- Ends a drone's carbon arm tube so that a motor mount can be screwed on. The tube, 24 × 22 mm, may not be drilled. Datum: the tube's end, z outward, mm.
- The mount slides over with a 24.2 bore, whose floor is at z = 20.
- Two M2.5 × 6 screws enter from the sides at z = 5.5; their heads seat 13.2 from the axis.
- An M4 leg bolt enters from below at z = 8. Its tip ends 6.5 from the axis.
- A 3 × 8 dowel, half in the mount's floor, 9.25 above the axis, sets the mount's roll.
- A lead liner, 10 in diameter, passes through the middle.
- Loads: 25 N of thrust at z = 56, or 135 N from the leg at z = 8, both upward.
- Needed: 800 a year.

With drilling ruled out, the plug is bonded into the tube and every thread sits in its metal. It is turned from 6061-T6, then cross-drilled and tapped in a jig.

The spigot is 21.8 mm in diameter and 16 mm long. That leaves 0.1 mm for glue all round and about 1,050 mm² of bond. Thrust makes the larger moment, 25 × 56 = 1.4 N m, which is under 3 MPa in the spigot, so its bore opens to 18 mm to save weight.

The head is 24.1 mm across and 20 mm long, so it fills the mount's bore and stops on its floor. Its own bore is 13 mm. The 5.5 mm wall gives the M4 bolt full thread up to its tip, and the side screws nearly 5 mm, and no tip reaches the liner. The same wall leaves about 1.3 mm on each side of the dowel. The dowel hole is 2.98 mm, for a press fit. A cone joins the two bores, so the liner does not catch when pushed in.

CAD program (OpenSCAD, mm):

```openscad
// Tube plug. Along z from the shoulder that stops on the tube's end; -x is up in the product. The plug is bonded to the tube
// in a jig, which holds its dowel in line with the fitting on the tube's other end, so that the motor stands upright.

$fn = 96;
eps = 0.01;

LEG_R = 277;
ROOT_R = 133;
TUBE_D = 24;
TUBE_BORE = 22;
TUBE_L = 130;
SLEEVE_FLOOR = 6;
TUBE_R = ROOT_R + SLEEVE_FLOOR;
TUBE_PLAY = 0.2;  // play of the seats in and on the laminate tubes
BOND = 0.1;  // and of the other bonded seats
PLUG_D = TUBE_D + BOND;  // its head, which the motor mount is screwed to
PLUG_L = 20;
PLUG_BORE = 13;
PLUG_SPIGOT = [TUBE_BORE - TUBE_PLAY, 16, 18];  // bonded into the tube: diameter, length, bore
PLUG_R = TUBE_R + TUBE_L;
DOWEL_D = 3;  // half in the plug and half in the mount, which it clocks
DOWEL_L = 8;
DOWEL_Z = 9.25;
DOWEL_PLAY = 0.02;
CROSS_R = 274.5;  // screws through the sides of the motor mount
DOWN = [180, 0, 0];

module drill(at, turn, d, depth) {
    translate(at) rotate(turn) cylinder(d = d, h = depth);
}

// (radius, z) corners of the turned piece
PLUG_OUTSIDE = [
    [PLUG_SPIGOT[0] / 2 - 0.6, -PLUG_SPIGOT[1]],
    [PLUG_SPIGOT[0] / 2, 0.6 - PLUG_SPIGOT[1]],
    [PLUG_SPIGOT[0] / 2, 0],
    [PLUG_D / 2, 0],
    [PLUG_D / 2, PLUG_L - 0.5],
    [PLUG_D / 2 - 0.5, PLUG_L]
];
PLUG_INSIDE = [
    [PLUG_BORE / 2 + 0.4, PLUG_L],
    [PLUG_BORE / 2, PLUG_L - 0.4],
    [PLUG_BORE / 2, 1],
    [PLUG_SPIGOT[2] / 2, -1.5],
    [PLUG_SPIGOT[2] / 2, -PLUG_SPIGOT[1]]
];
// height, rotation, diameter
PLUG_HOLES = [
    [CROSS_R - PLUG_R, [-90, 0, 0], 2.5],
    [CROSS_R - PLUG_R, [90, 0, 0], 2.5],
    [LEG_R - PLUG_R, [0, 90, 0], 4]
];

module plug() {
    difference() {
        rotate_extrude() polygon(concat(PLUG_OUTSIDE, PLUG_INSIDE));
        for (hole = PLUG_HOLES)
            drill([0, 0, hole[0]], hole[1], hole[2], PLUG_D);
        drill([-DOWEL_Z, 0, PLUG_L + eps], DOWN, DOWEL_D - DOWEL_PLAY, DOWEL_L / 2 + 1 + eps);
    }
}

plug();
```
